The cover closes a 22.5 mm wide relay's front and traps its dials. Positions are (along, across) from the face's centre, depths behind the face.
- Case: mouth at depth 6.7; a lip, 20.8 wide and 35 long, rises 2.5 from it. End walls' inner faces at ±26.3 along, with windows 8.3 wide from depth 11.2. Terminal bodies start beyond ±27.5, at depth 4.4; their screwdriver holes, to be left open, start at ±28.75.
- Selector knobs, 4.6 diameter, at (-11.3, 1.5) and (-0.8, 1.5). Their legends, on wheels 15.8 in diameter and 0.7 thick, pass 6.6 across from the axes, at depths 4.0 and 2.9. The first needs a label round it.
- Time knob, 6.8, at (9.6, -2), with a collar at depth 1.8 and a 50° lug to radius 7.4; it turns 280°.
- Light guides, 2.9 x 1.2, with crush ribs 3.3 over, at (6.7, 9) and (11.8, 9).
- Marking plate, 7.2 x 20.5 x 1, at (-21.6, 0), with barbed legs at ±7 across, gripping at depth 6.7.
- Sealable flap: needs a slot, 4.1 x 1, at (25.25, -9.7) and a pit, 1 in diameter, at (-27.3, -8.6).

Mains behind; 100,000 a year.

So many seats in one face suit a moulding. PA6 V0 adds flame resistance and lets the hooks bend.

The face is 1.6 thick. Label and marking plate sit in recesses 1.1 deep, and the wall steps back behind them to stay even. Holes of 5.1 and 7.3 give the knobs 0.25 all round. Windows 2.1 square, flared outwards, show the legends; the first is set back 1.1 with its deeper wheel.

On the back, a ring piece 30° wide stops the time dial's lug: 360 - 50 - 30 = 280°.

The ends run to ±28.4 and lap over the terminal bodies. Two hooks, 8 wide and 1.2 thick, snap into the case's windows. They bend 0.9 over about 7 mm: 1.5 x 1.2 x 0.9 / 7² = 3.3% strain. Small slides free their barbs.

Walls behind the plate's slots end at depth 6.7, where its legs grip. The guides' holes are 3.2 x 1.4, in the thicker wall.

CAD program (build123d, mm):

```python
"""Front cover, placed as in the relay: x runs along and z across from the face's centre; the face is at y = -90, so depth is y + 90."""

from build123d import *

WIDTH, WALL, DRAFT, PLAY, SNAP_PLAY = 22.5, 1.2, 0.5, 0.1, 0.15
SIDE = WIDTH / 2
INSIDE = SIDE - WALL
TIERS = [(37.5, -26), (27.5, -54)]  # rear inner corner of the outer and the inner terminal body
(END, HEEL_Y), (NECK, SHOULDER) = TIERS
MOUTH = -83.3
FRONT = -90
LAP = 0.85
LIP, LIP_X, LIP_OUT = 2.5, 17.5, SIDE - LAP  # the case's lip, which runs under the cover
BODY_L = 31.6
COVER_END, FACE_T, RECESS, RECESS_X, SEAT_Z, STEP_X = 28.4, 1.6, 1.1, (-16.6, -5.9), 10.4, -23.6
COVER_BACK, LAP_Y = FRONT + FACE_T + RECESS, SHOULDER - BODY_L - PLAY
SELECTORS, SELECTOR_Z, SELECTOR_D = [(-11.3, RECESS), (-0.8, 0)], 1.5, 5.1  # x and set-back: function, range
WINDOW, WINDOW_Z, APERTURE = 5.2, -5.1, 2.1
TIME_X, TIME_Z, TIME_D, SWEEP, TICKS = 9.6, -2, 7.3, 280, 11
LED_X, LED_Z, GUIDE = (6.7, 11.8), 9, (3.2, 1.4)
PLATE = (7.2, 20.5)
PLATE_X = -21.6
PLATE_CLIP = 7
HOOK_Y, HOOK_W, HOOK_BARB = -78.8, 8, 1  # cover hooks
COLLAR_D = 10
LUG_R = 7.4
LUG_ANGLE = 50
CUT = Mode.SUBTRACT


def at_y(y):
    """A plane that looks toward the front."""
    return Plane.XZ.offset(-y)


def span(size, middle=0):
    return middle - size / 2, middle + size / 2


def prism(plane, points, depth, mode=Mode.ADD, taper=0, both=False):
    with BuildSketch(plane) as outline:
        Polygon(*points, align=None)
    return extrude(outline.sketch, depth, dir=plane.z_dir, taper=taper, both=both, mode=mode)


def pad(plane, u, v, depth, mode=Mode.ADD, taper=DRAFT, both=False):
    """A drafted rectangular pad or pocket over the spans u and v."""
    (u0, u1), (v0, v1) = sorted(u), sorted(v)
    return prism(plane, [(u0, v0), (u1, v0), (u1, v1), (u0, v1)], depth, mode, taper, both)


def boss(plane, centre, d, depth, mode=Mode.ADD, taper=0):
    """A round boss or hole."""
    with BuildSketch(plane) as outline, Locations(centre):
        Circle(d / 2)
    return extrude(outline.sketch, depth, taper=taper, mode=mode)


def sector(plane, centre, radii, middle, angle, depth):
    """A piece of a ring."""
    with BuildSketch(plane) as outline:
        with BuildLine():
            CenterArc(centre, sum(radii) / 2, middle - angle / 2, angle)
        trace(line_width=radii[1] - radii[0])
    return extrude(outline.sketch, depth, dir=plane.z_dir)


face, arm = at_y(FRONT), NECK - WALL - PLAY
with BuildPart() as cover:
    pad(at_y(MOUTH), span(2 * COVER_END), span(WIDTH), MOUTH - FRONT)
    pad(face, (-COVER_END - 1, STEP_X), (SEAT_Z - 0.2, SIDE + 1), FRONT - MOUTH, CUT)
    fillet(cover.edges().group_by(Axis.Y)[0].filter_by(lambda e: abs(e.center().X) > NECK), 0.9)
    fillet(cover.edges().group_by(Axis.Y)[0].filter_by(lambda e: abs(e.center().Z) > INSIDE + 0.1 and e.length > 2), 0.3)
    for s in (1, -1):  # the ends lap over the terminal bodies
        pad(at_y(MOUTH), (s * (NECK - PLAY), s * (COVER_END + 1)), span(WIDTH + 2), MOUTH - LAP_Y, CUT)
        pad(at_y(MOUTH), (s * (arm - 1), s * COVER_END), span(HOOK_W + 2.6), MOUTH - LAP_Y, CUT)  # frees the hook
    pad(at_y(MOUTH), span(2 * arm), span(2 * INSIDE), MOUTH - COVER_BACK, CUT)
    pad(at_y(MOUTH), (RECESS_X[1] + WALL, arm), (-INSIDE, LED_Z - 1.8), MOUTH - FRONT - FACE_T, CUT)
    pad(at_y(COVER_BACK), (-arm - 0.5, STEP_X + WALL), (INSIDE - 0.9, INSIDE + PLAY), COVER_BACK - MOUTH)
    pad(at_y(MOUTH), span(2 * LIP_X + 0.4), span(2 * (LIP_OUT + PLAY)), LIP + 0.2, CUT)
    sector(at_y(FRONT + FACE_T), (TIME_X, TIME_Z), (COLLAR_D / 2 + 0.3, LUG_R + 0.3),
           180, 360 - SWEEP - LUG_ANGLE, -RECESS)  # the time dial's stop
    for s in (1, -1):  # snap hooks
        pad(at_y(FRONT + FACE_T), (s * (arm - 1.1), s * (arm + PLAY)), span(HOOK_W + 0.4), FRONT + FACE_T - HOOK_Y - 2.2)
        barb = [(-0.4, SNAP_PLAY), (HOOK_BARB, SNAP_PLAY), (HOOK_BARB, 0.6), (-0.1, 2.1), (-0.4, 2.1)]
        prism(Plane.XY, [(s * (arm + x), HOOK_Y + y) for x, y in barb], HOOK_W / 2, both=True)
    # Seats of the function label and the marking plate, each with a notch for a blade
    pad(face, RECESS_X, span(2 * SEAT_Z), -RECESS, CUT)
    pad(face, span(5.8, SELECTORS[0][0]), (-SIDE - 1, -9), -RECESS - 0.3, CUT)
    for x, inward in zip(RECESS_X, (1, -1)):
        for z in (9.2, -9.2):
            pad(at_y(FRONT + RECESS), span(1, x + inward * 0.9), span(1, z), -0.8, CUT)
            boss(at_y(FRONT + RECESS), (x, z), 0.7, RECESS - 0.2)
    pad(face, span(PLATE[0] + 0.2, PLATE_X), span(2 * SEAT_Z), -RECESS, CUT)
    pad(face, span(PLATE[0] - 1.2, PLATE_X), (-SIDE - 1, 0), -RECESS, CUT)
    for s in (1, -1):
        pad(face, span(3.3, PLATE_X), (s * (PLATE_CLIP - 1.5), s * (PLATE_CLIP + PLAY)), -4, CUT)
        pad(at_y(COVER_BACK), span(4, PLATE_X), span(1, s * (PLATE_CLIP + PLAY + 0.5)), COVER_BACK - MOUTH)
    pad(face, (23.2, 27.3), span(1, -9.7), -0.8, CUT)  # slot and pit for a sealable flap
    boss(face, (-27.3, -8.6), 1, -1, CUT)
    for x, back in SELECTORS:
        boss(face, (x, SELECTOR_Z), SELECTOR_D, -4, CUT)
        pad(at_y(FRONT + FACE_T + back), span(WINDOW - 0.4, x), span(WINDOW - 0.4, WINDOW_Z), -RECESS)
        pad(at_y(FRONT + back), span(WINDOW, x), span(WINDOW, WINDOW_Z), -2, CUT, 40)
        pad(face, span(APERTURE, x), span(APERTURE, WINDOW_Z), -5, CUT)
    boss(face, (TIME_X, TIME_Z), TIME_D, -3, CUT)
    with BuildSketch(face), Locations((TIME_X, TIME_Z)):
        with PolarLocations(TIME_D / 2 + 1.1, TICKS, -SWEEP / 2, SWEEP, endpoint=True):
            Rectangle(0.8, 0.25)
    extrude(amount=-0.15, mode=CUT)
    for x in LED_X:
        pad(face, span(GUIDE[0] + 0.8, x), span(GUIDE[1] + 0.8, LED_Z), -1, CUT, 25)
        pad(face, span(GUIDE[0], x), span(GUIDE[1], LED_Z), -3, CUT, 0)

result = cover.part
```
